- Holds an encoder lead down where it crosses a fast carriage, so that no tug reaches the read head.
- Datum: the carriage's flat top (z 0) and the centreline of the lead's trench (x 0), with y along the trench from its middle.
- Trench: 4.2 wide and 3.8 deep. The lead is Ø4, with a soft jacket.
- Two M3 threads in the carriage at x −5.5, y ±18; button heads 1.65 high.
- A fixed cover passes overhead: 11 mm clear out to y ±30, but only 3.5 from y ±34.75 outward.
- When the carriage runs hard into its end buffers, a fixed lug comes in over its edge, as far as x 0.15. It spans y ±31, only 3 above the top.
- The carriage's edge is at x 10.
- It reverses at up to 20 m/s², all day.
- 600 a year.

The lead stands 0.2 proud of its trench, so a flat strip screwed down over it nips it by just that much. That is enough to hold a light lead without crushing it, and the strip needs no formed groove.

It is 2 mm stainless 304, laser-cut, with no bend and no coating. It is tumbled afterwards so that no burr cuts the jacket. Its corners are rounded by 2.

With the screw heads it stands 3.65 high, which would foul the cover where only 3.5 is free. At 48 long it ends at y ±24, well inside the higher room, and still grips a good length of lead. The heads would foul the end lug too, so they stand on the trench's other side, where they stay 2.8 short of it; only the strip's bare edge runs under the lug, with 1 to spare. It is 15 wide: enough to reach 4 past the trench's middle on one side and hold both screws on the other. The trench is open and the strip comes off whole, so the lead is laid in from above and never threaded.

The model, in FreeCAD:

```python
"""Lead clamp.

x = 0 and y = 0 are the strip's middle, which lies 3.5 from the trench's middle toward -x; z = 0 lies on the carriage's top.
"""

import FreeCAD as App
import Part
from FreeCAD import Vector

CLEARANCE = {3: 3.4, 4: 4.5, 5: 5.5}
CLAMP_X, CLAMP_W, CLAMP_L, CLAMP_T = 56.5, 15, 48, 2  # CLAMP_X and CLAMP_SCREW_X count from the carriage's middle, with the trench at 60
CLAMP_SCREW_X = 54.5
CLAMP_SCREW_Y = 18
CORNER_R = 2  # of laser-cut outlines
CLAMP_SCREWS = [(CLAMP_SCREW_X, side * CLAMP_SCREW_Y) for side in (-1, 1)]

clamp = Part.makeBox(CLAMP_W, CLAMP_L, CLAMP_T, Vector(-CLAMP_W / 2, -CLAMP_L / 2, 0))
corners = [e for e in clamp.Edges if e.BoundBox.ZLength > CLAMP_T / 2]
clamp = clamp.makeFillet(CORNER_R, corners)
for x, y in CLAMP_SCREWS:
    clamp = clamp.cut(Part.makeCylinder(CLEARANCE[3] / 2, CLAMP_T + 2, Vector(x - CLAMP_X, y, -1)))

result = clamp
Part.show(result)
```
